Inside a folding robot's hollow chest, one frame must link the shell to three hinges and hold its lamps. Datum: the waist hinge on the centreline; y rearward, z up. Slider hinge: y 12, z 9. Neck hinge: y 36, z 35. All use 2.5 mm pins. The legs' lugs start at x ±14.8; the slider block is 23.6 mm wide and the neck 23 mm. Waist pins are fixed in the legs; the other four belong to this frame. A head 22.6 mm wide dives between the hinges. The shell offers four screw bosses, 2.3 mm, at x ±27 and ±39, y 5, z 14. Four 3 mm LEDs sit at x ±17.8, z 20.3 and x ±35.4, z 25.7, behind loose lenses whose backs lie at y −0.5 and −5.9, leaning back 19° and 15°. Lead pull must not reach the LEDs. Forward of y 10, tracks pass beyond x ±43.6; folded, their noses lie behind that, and reach in to x ±39.3. A jam puts 7 N on the neck. 60,000 a year.

Two needs meet here: hinge plates that run fore and aft, and a lamp board that runs across. One ABS moulding does both, drawn front to back, with side cores for the six pin holes.

The webs stand at x 12.1 to 14.5. That leaves 24.2 mm between them for the 22.6 mm head, 0.3 mm beside the slider and 0.3 mm to the legs' lugs. Neck and slider holes are 2.46 mm to grip their pins, and waist holes 2.7 mm to run. A jam's 7 N is small for two webs that draft thins from 2.4 mm at the plate to 1.75 mm at the neck, and a rib joins them behind the cross plate.

The 1.6 mm plate lies on the shell's bosses and reaches x ±42.4, inside the tracks' path. It has 3.1 mm holes for the LEDs. Posts grow forward from it to the backs of the lenses, three for each inner lens and two for each outer, so the same four screws also trap the lenses. The leads weave through two open slots on each side, which take any pull.

The model, in CadQuery:

```python
"""Carrier. The origin is the whole toy's, not the waist hinge, which lies here at y 19, z 132."""

import math
import cadquery as cq


def heading(a, b):
    return math.degrees(math.atan2(b[1] - a[1], b[0] - a[0]))


SIDES = (1, -1)
WALL = 1.6
RIB_DRAFT = 0.6
PIN_RUN = 2.7
PIN_FAST = 2.46
LEAD_IN = 0.4  # at the mouth of a pin's hole
SMALL = 2.3
NECK = (55, 167)
WAIST = (19, 132)
SLIDER_PIN = (31, 141)
CHEST_REAR = 47.5
POD_SIDE = ((13.8, 132), (11.5, 149.3), (8.5, 151), (12, 164), (CHEST_REAR, 177))
BONNET_SIDE = ((13.8, 132), (12.4, 142.6), (18.8, 161.4), (CHEST_REAR, 171.3))
GRILLE_AT = (11.8, 152.3)
LAMP_AT = (35.4, 157.7)
GRILLE_LED_X, LEAD_SLOTS = 17.8, (17.5, 21.5)  # the lamps' leads are woven through two slots, which take their pull
CARRIER_Y, CARRIER_SCREWS, WEB_X = (24, 25.6), [(s * x, 146) for s in SIDES for x in (27, 39)], (12.1, 14.5)


def moved(line, du, dv=0):
    return [(u + du, v + dv) for u, v in line]


def slab(points, reach=80):
    """A side view, drawn out right across the piece."""
    return cq.Workplane("YZ").polyline(points).close().extrude(reach, both=True)


def layer(face, front, back):
    """What lies between two depths under a front that is given from the side."""
    return slab([*moved(face, front), *moved(face, back)[::-1]])


def ribs(start, end, wide, high, places):
    """Drafted bars along y, narrowing from start to end, at places (x, z)."""
    return (
        cq.Workplane("XZ", origin=(0, start, 0))
        .pushPoints(places)
        .rect(wide, high)
        .extrude(start - end, taper=RIB_DRAFT)
    )


def pin_hole(d, at):
    """Holes for a pin in both webs, each with a lead-in at its mouth."""
    r, mouth, end = d / 2, WEB_X[1] - 0.1, 11
    return (
        cq.Workplane("XY", origin=(0, *at))
        .polyline([
            (mouth + 0.2, 0), (mouth + 0.2, r + LEAD_IN), (mouth, r + LEAD_IN),
            (mouth - LEAD_IN, r), (end, r), (end, 0),
        ])
        .close()
        .revolve(360, (0, 0, 0), (1, 0, 0))
        .mirror("YZ", union=True)
    )


GRILLE_FACE, LAMP_FACE = BONNET_SIDE[1:3], POD_SIDE[2:4]
LEDS = [(s * x, z) for s in SIDES for x, z in ((GRILLE_LED_X, GRILLE_AT[1]), LAMP_AT)]

front, back = CARRIER_Y
web = slab([(16.5, 134), (21.5, 129.2), (33.6, 138), (58, 164.4), (53, 170.3), (47, 169.2), (front, 161.2), (front - 2.4, 148)])
for d, at in ((7.8, WAIST), (8, SLIDER_PIN), (8, NECK)):
    web = web.union(cq.Workplane("YZ").center(*at).circle(d / 2).extrude(80, both=True))

web_places = [(s * sum(WEB_X) / 2, 150) for s in SIDES]
webs = [ribs(front, reach, WEB_X[1] - WEB_X[0], 50, web_places).intersect(web) for reach in (60, 14)]

half = [
    (WEB_X[0], 146), (WEB_X[0], 142), (42.4, 142), (42.4, 161),
    (WEB_X[0] + 1, 160.6), (WEB_X[0] + 1, 149.5),
]
carrier = (
    cq.Workplane("XZ", origin=(0, front, 0))
    .polyline([*half, *((-x, z) for x, z in half[::-1])])
    .close()
    .extrude(front - back)
    .edges("|Y")
    .edges(">X or <X")
    .fillet(2)
    .union(webs[0])
    .union(webs[1])
    .union(ribs(back, 37, 2 * (WEB_X[0] + 1), 1.8, [(0, 148.6)]))
)

# Lamp holders, and the posts that keep the lenses in
through = back - front + 2
carrier = carrier.cut(
    cq.Workplane("XZ", origin=(0, back + 1, 0)).pushPoints(LEDS).circle(3.1 / 2).extrude(through)
)
for centre, face, places in (
    (GRILLE_AT, GRILLE_FACE, ((-8, -4.4), (9.4, 4.4), (9.4, -4.4))),
    (LAMP_AT, LAMP_FACE, ((-6, 0), (6, 0))),
):
    flange = WALL / math.sin(math.radians(heading(*face))) + 1.1
    posts = ribs(front, 9, 1.6, 2.6, [(s * (centre[0] + u), centre[1] + v) for s in SIDES for u, v in places])
    carrier = carrier.union(posts.intersect(layer(face, flange, 20)))

carrier = carrier.cut(
    cq.Workplane("XZ", origin=(0, back + 1, 0))
    .pushPoints(CARRIER_SCREWS)
    .circle((SMALL + 0.3) / 2)
    .extrude(through)
).cut(
    cq.Workplane("XZ", origin=(0, back + 1, 0))
    .pushPoints([(s * x, 143.5) for s in SIDES for x in LEAD_SLOTS])
    .rect(1.4, 5)
    .extrude(through)
)
for d, at in ((PIN_RUN, WAIST), (PIN_FAST, SLIDER_PIN), (PIN_FAST, NECK)):
    carrier = carrier.cut(pin_hole(d, at))

result = carrier
```
